- Carries the two front swivel casters of a 65 kg serving robot and ties them to its frame.
- Datum: robot's centre on the floor; x sideways, y backwards, z up.
- Casters: swivel axes at (±75, −195); top plates 60 x 60 mm with four M6 holes on a 46 mm square; plate tops at z = 98.
- Two 25 mm square steel posts (wall 1.5 mm) of the welded frame pass through at (±122, −100).
- Two M8 threaded pillars stand on the floor plate at (±22, −253) and end at z = 98. The floor plate is 4 mm mild steel; between the casters, at y = −195, it narrows to a neck 18 mm wide.
- Under each pillar a skid rides 8 mm clear of the floor. It catches the robot when someone leans on it, and pushes up through the pillar.
- Motor and sensor leads rise behind y = −105, within x = ±75; keep that space open.
- Everything stays within 270 mm of the centre, inside the skirt.
- Load: 400 N up on each caster, or 540 N on one.
- Indoor floor, wet mopping. 150 a year.

The casters sit 95 mm ahead of the posts. So the plate puts 800 N × 0.095 m = 76 N m into them. The pillars relieve them little: as a full second support they would take 800 N × 95 / 153 = 497 N, and 497 N × 0.058 m = 29 N m would bend the floor plate's neck (48 mm³) to 600 MPa, far past its yield at 235 MPa. The posts can bear it all. The worst case is 540 N on one caster: 51 N m on one post (1040 mm³) makes 49 MPa, and 44 N m on the 71 mm wide ear just ahead of it (427 mm³) makes 104 MPa.

The plate reaches forward to the pillars to back the skids, which the neck could not do. With all 65 kg on them, 638 N × 0.153 m = 98 N m makes 47 MPa in the two posts and about 105 MPa in the ears.

One flat piece of 6 mm mild steel does this, laser-cut. Two ears reach back round the posts through 25.3 mm square holes, which locate the plate for welding. The rear edge between the ears stays at y = −125, which leaves the leads their space. The front corners are cut back to follow the skirt.

At 6 mm the plate takes six full turns of M6 thread, so the casters screw straight in without nuts. These holes are tapped after the frame is welded. The pillar holes are 9 mm, which gives the M8 screws some room for welding error. A 70 mm square window lies between the casters. Black paint covers the plate with the rest of the frame.

CAD program (CadQuery, mm):

```python
"""Caster bridge. Welded round the front posts; two pillars tie its nose to the chassis plate.

X and Y run from the robot's centre; Z = 0 is the plate's underside, 98 mm above the floor.
"""

import cadquery as cq

CASTER_X = 75
CASTER_Y = -195
CASTER_HOLES = (46, 46)  # plate 60 x 60 of a 75 mm swivel caster, four M6
BRIDGE_T = 6
BRIDGE_SIDE = [(70, -125), (85, -77), (145, -77), (145, -135), (107, -229), (35, -265)]
BRIDGE_WINDOW = (70, 70)
NOSE_SKID = (22, -253)
TUBE = 25
POST_X = 122
FRONT_POST_Y = -100
SIDES = (1, -1)


def grid(pitch, x=0, y=0):
    return [(x + i * pitch[0] / 2, y + j * pitch[1] / 2) for i in SIDES for j in SIDES]


def both(x, y):
    return [(s * x, y) for s in SIDES]


outline = (
    cq.Workplane("XY")
    .polyline(BRIDGE_SIDE[::-1] + [(-x, y) for x, y in BRIDGE_SIDE])
    .close()
    .extrude(BRIDGE_T)
    .edges("|Z")
    .fillet(8)
)
window = (
    cq.Workplane("XY")
    .center(0, CASTER_Y)
    .rect(*BRIDGE_WINDOW)
    .extrude(BRIDGE_T)
    .edges("|Z")
    .fillet(15)
)
posts = (
    cq.Workplane("XY")
    .pushPoints(both(POST_X, FRONT_POST_Y))
    .rect(TUBE + 0.3, TUBE + 0.3)
    .extrude(BRIDGE_T)
    .edges("|Z")
    .fillet(1.5)
)

bridge = (
    outline.cut(window)
    .cut(posts)
    .faces(">Z")
    .workplane(origin=(0, 0, 0))
    .pushPoints([p for at in both(CASTER_X, CASTER_Y) for p in grid(CASTER_HOLES, *at)])
    .hole(2 * 3)
    .faces(">Z")
    .workplane(origin=(0, 0, 0))
    .pushPoints(both(*NOSE_SKID))
    .hole(2 * 4.5)
)

result = bridge
```
